A rover's metal wheel grips with straight ribs, each made of two 1 mm sheet lips lying face to face. The lips end 248 mm from the wheel's axis and run 207 mm between two rim rings. They carry a row of sixteen 3.2 mm holes at 12.7 mm pitch, 243.5 mm from the axis. Design the piece that joins the two lips and takes the wear of sharp cinders in their place. The wheel may measure 500 mm at most. One rib can carry 255 N, on a single stone at its end. It must be replaceable without taking the wheel apart. The yearly need is 192.

Wear belongs on a cheap strip, so this is 1 mm 5052-H32, laser cut and hemmed over the lips. The hem leaves a 2 mm slot for the two sheets, and the whole rib becomes 4 mm thick. Its crown lies at 250 mm radius, which makes the wheel exactly 500 mm.

The legs reach down to 238 mm, 5.5 mm past the hole row. The strip is 206.6 mm long and so drops in between the rims.

Its sixteen holes match those in the lips. Rivets of 3 mm go into the first, sixth, eleventh and last; the others stay open. The crown stands 1 mm clear of the lips' edges, so the rivets carry the load. A stone at one end presses 8 mm outside the last rivet, and the next is 63.5 mm further in. The last one takes 255 × 71.5/63.5 = 287 N in two shear planes: 287/(2 × 7.07) = 20 MPa.

A worn cap comes off by drilling out four rivets.

The model, in CadQuery:

```python
"""Grouser cap. A hemmed strip that is riveted over two lips and takes the wear."""

import cadquery as cq

WHEEL_R = 250
WHEEL_W = 212
PANEL_T = 1
RIM_T = 2.5
PANEL_L = WHEEL_W - 2 * RIM_T
CAP_LEG_R, LIP_R, CAP_PLAY = 238, WHEEL_R - 2 * PANEL_T, 0.4
GROUSER_HOLES = 16
GROUSER_HOLE_PITCH = 12.7
RIVET_ROW_R = 243.5
RIVET_HOLE = 3.2

GROUSER_Z = [(k - (GROUSER_HOLES - 1) / 2) * GROUSER_HOLE_PITCH for k in range(GROUSER_HOLES)]

t, length = PANEL_T, PANEL_L - CAP_PLAY
cap = (
    cq.Workplane("XY")
    .workplane(offset=-length / 2)
    .moveTo(CAP_LEG_R, -2 * t)
    .lineTo(LIP_R, -2 * t)
    .threePointArc((LIP_R + 2 * t, 0), (LIP_R, 2 * t))
    .lineTo(CAP_LEG_R, 2 * t)
    .lineTo(CAP_LEG_R, t)
    .lineTo(LIP_R, t)
    .threePointArc((LIP_R + t, 0), (LIP_R, -t))
    .lineTo(CAP_LEG_R, -t)
    .close()
    .extrude(length)
)

# The radial plane in which two lips meet: x is the radius, y runs along the axle.
rivet_holes = (
    cq.Workplane("XZ")
    .pushPoints([(RIVET_ROW_R, z) for z in GROUSER_Z])
    .circle(RIVET_HOLE / 2)
    .extrude(2 * t, both=True)
)

result = cap.cut(rivet_holes)
```
